- Carries one motor of a quadcopter; four per craft, 12,000 a year. Two corners mirror the other two.
- Datum: craft's centre, u outward along the arm, v across.
- Motor at u = 110: four M3 screws in a cross on 16 or 19 mm circles, 28 mm body, 7 mm shaft end projecting below.
- The root is clamped between two plates. The upper one ends at u = 33. M3 bolts at (8.5, 0) and (28, 5.3).
- An M3 circuit-board screw passes at (21.4, −2.3). The arm must never load it.
- Neighbouring arms lie beyond lines from the centre at +39 and −51 degrees to u.
- A 5.7 mm screw head sits at (28.5, −10.6).
- Thrust 14 N upward; the arm's own bending at most 0.5 mm there. Knock: 50 N upward at the outer end.
- At most 14 g.

Bending at the edge of the upper plate governs. Carbon-epoxy sheet 5 mm thick with a 10 mm waist rises 14 × 77³ / (3 × 55,000 × 104) = 0.37 mm at the motor. At 4 mm it would rise 0.73 mm. The knock gives 50 × 93.8 / 41.7 = 113 MPa, well under the sheet's 600 MPa.

The arm is routed with its length along the fibres. Being flat, one pattern serves all corners: two are turned over.

The root is mitred to keep 0.2 mm from its neighbours. It is 13 mm wide round the board screw, whose 4 mm hole leaves 0.5 mm all round. That hole is closed, since a notch to the edge would cut the root between its bolts. A 4 mm radius boss carries the offset outer bolt.

At the motor, four slots take both screw circles round an 8 mm bore. The tip reaches 16.8 mm past the motor's axis, 2.8 mm beyond its body, so it strikes an obstacle ahead before the motor's body does.

The model, in build123d:

```python
"""Arm."""

from math import cos, radians, sin, tan
from build123d import *

ARM_T = 5
SCREW_HOLE = 3.2
DIAGONAL = 220
MOTOR_U = DIAGONAL / 2
ARM_ANGLE = 51  # from the body's axis
ARM_W = 10
INNER_BOLT = (8.5, 0)
OUTER_BOLT = (28, 5.3)
BOSS_R, BOSS_BLEND = 4, 5
STACK_CLEARANCE = 4  # the arm's hole round the stack screw: an arm that is knocked askew on its bolts doesn't touch it
ROOT_V = -8  # the root is wider on the side of that hole
ROOT_TAPER = (24, 33)
ROOT_BLEND = 10
ROOT_GAP = 0.2  # between the mitres of neighbouring arms
ROOT_TIP_R = 2
PAD = [  # half of the motor pad from the motor's axis, as (u, v, corner radius): flare, flank, ear, notch, bumper
    (-20.5, ARM_W / 2, 25), (-7, 10.5, 8), (2.5, 10.5, 3), (6, 13, 1.5), (9.8, 11.5, 8), (13, 8.8, 1.5), (12.6, 5.8, 2), (16.2, 4.1, 1.5)]
PAD_TIP = (17, 0, 10)
MOTOR_PCD = (16, 19)  # standard M3 cross of 22xx and 23xx outrunners: each slot takes both spacings
MOTOR_SLOT_R = sum(MOTOR_PCD) / 4
MOTOR_SLOT_ANGLE = 45  # from the arm's axis
MOTOR_BORE = 8  # clears the motor's shaft end and circlip
STACK = 30.5  # standard 30.5 x 30.5 M3 pattern of flight controllers, speed controllers and video transmitters


def on_arm(x, y):
    """A point of the frame, in the front left arm's u and v."""
    a = radians(ARM_ANGLE)
    return x * cos(a) + y * sin(a), y * cos(a) - x * sin(a)


def four(x, y):
    return [(x, y), (-x, y), (-x, -y), (x, -y)]


def mirrored(half):
    """A closed list of corners from those on the +y side."""
    return half + [(x, -y, r) for x, y, r in reversed(half) if y]


def outline(corners):
    """A sketch through corners (x, y, radius), each rounded by its radius."""
    with BuildSketch() as sketch:
        Polygon(*[(x, y) for x, y, _ in corners], align=None)
        for x, y, r in corners:
            if r:
                fillet(sketch.vertices().sort_by_distance((x, y, 0))[0], r)
    return sketch.sketch


STACK_POSTS = four(STACK / 2, STACK / 2)
SLOPE = tan(radians(ARM_ANGLE))

mitre = ROOT_GAP / 2
apex_u, apex_v = on_arm(mitre, mitre)
pad = [(MOTOR_U + u, v, r) for u, v, r in mirrored(PAD + [PAD_TIP])]
corners = [
    (apex_u, apex_v, ROOT_TIP_R), (apex_u + (ARM_W / 2 - apex_v) * SLOPE, ARM_W / 2, ROOT_TIP_R), *pad,
    (ROOT_TAPER[1], -ARM_W / 2, ROOT_BLEND), (ROOT_TAPER[0], ROOT_V, ROOT_BLEND),
    (apex_u + (apex_v - ROOT_V) / SLOPE, ROOT_V, ROOT_TIP_R)]
with BuildPart() as arm:
    with BuildSketch() as plan:
        add(outline(corners))
        with Locations(OUTER_BOLT):
            Circle(BOSS_R)
        fillet(plan.vertices().filter_by_position(Axis.Y, 0, ARM_W).sort_by_distance((*OUTER_BOLT, 0))[:2], BOSS_BLEND)
    extrude(amount=ARM_T)
    with BuildSketch():  # motor seat
        with Locations((MOTOR_U, 0)):
            Circle(MOTOR_BORE / 2)
            with PolarLocations(MOTOR_SLOT_R, 4, start_angle=MOTOR_SLOT_ANGLE):
                SlotCenterToCenter((MOTOR_PCD[1] - MOTOR_PCD[0]) / 2, SCREW_HOLE)
    extrude(amount=ARM_T, mode=Mode.SUBTRACT)
    with Locations(INNER_BOLT, OUTER_BOLT):
        Hole(SCREW_HOLE / 2)
    with Locations(on_arm(*STACK_POSTS[0])):  # closed all round, as a notch to the edge would halve the root between its bolts
        Hole(STACK_CLEARANCE / 2)

result = arm.part
```
